Sixteen steel tips dip into a small trough of buffer, water or waste while a genetic analyzer runs. Users lift the troughs out, rinse them in warm water and refill them by eye. Each must hold at least 14 mL in use.

Heights are from the trough's seat. The deck's pocket is 76.4 × 21.4 mm with 3 mm corners, 16.5 mm deep. It supports the trough on a ledge 10.2 mm wide at each end and is 8.5 mm deeper between them. The next pocket's centre lies 26 mm away.

The tips fill an area of 63.8 × 9.8 mm, centred, and end 8.5 mm up; the deck may rise another 2 mm. A silicone septum closes the top: its plug is 73.8 × 18.8 mm with 2.9 mm corners, 3 mm deep, and its rim, 76 × 21 mm, must rest 21.5 mm up.

The liquid can stand at 15 kV, so the wall must insulate. The deck moves with the trough full. We use 1,600 a year, and more as spares.

Users fill by eye and the buffer may be at 15 kV, so the trough needs a clear, insulating plastic that stands warm water. PMP does this. With 1,600 a year and spares, the piece earns an injection mould.

Outside it is 76 × 21 mm at the rim and 21.5 mm high, and about 0.3 mm clear of the pocket's mouth all round. The rim stands 5 mm out of the pocket, for fingers to grip. All walls taper by 1° so that the part leaves the mould.

The mouth is 73.6 × 18.6 mm, 0.2 mm smaller than the septum's plug, which therefore holds by its own squeeze.

Inside, a small step 13.7 mm up is the fill line. Below it the trough holds 72.6 × 17.6 × 12.5 mm, about 16 mL. The tips end 5.2 mm under this line and 7.3 mm above the inner floor. The line lies 7.8 mm below the rim, which leaves room for the plug and for sloshing.

Walls are 1.2 mm above the step and about 1.5 mm below it; the floor is 1.2 mm.

CAD program (CadQuery, mm):

```python
"""Reservoir."""

import math
import cadquery as cq

TROUGH = (76, 21, 21.5)


def tapered(size, r, zs, draft=1, ease=0):
    """A rounded block that has its size at the first z and narrows toward the second, where its edges are eased."""
    less = abs(zs[1] - zs[0]) * math.tan(math.radians(draft))
    sections = [
        cq.Sketch()
        .rect(size[0] - 2 * k, size[1] - 2 * k)
        .vertices()
        .fillet(r - k)
        .reset()
        .moved(cq.Location(cq.Vector(0, 0, z)))
        for z, k in zip(zs, (0, less))
    ]
    body = cq.Workplane("XY").placeSketch(*sections).loft(ruled=True)
    return body.faces("<Z").edges().fillet(ease) if ease else body


length, width, height = TROUGH
result = (
    tapered((length, width), 4, (height, 0), ease=1.5)
    .cut(tapered((length - 2.4, width - 2.4), 2.8, (height, 13.7)))
    .cut(tapered((length - 3.2, width - 3.2), 2.4, (13.7, 1.2), ease=0.8))  # the step marks 16 mL
)
```
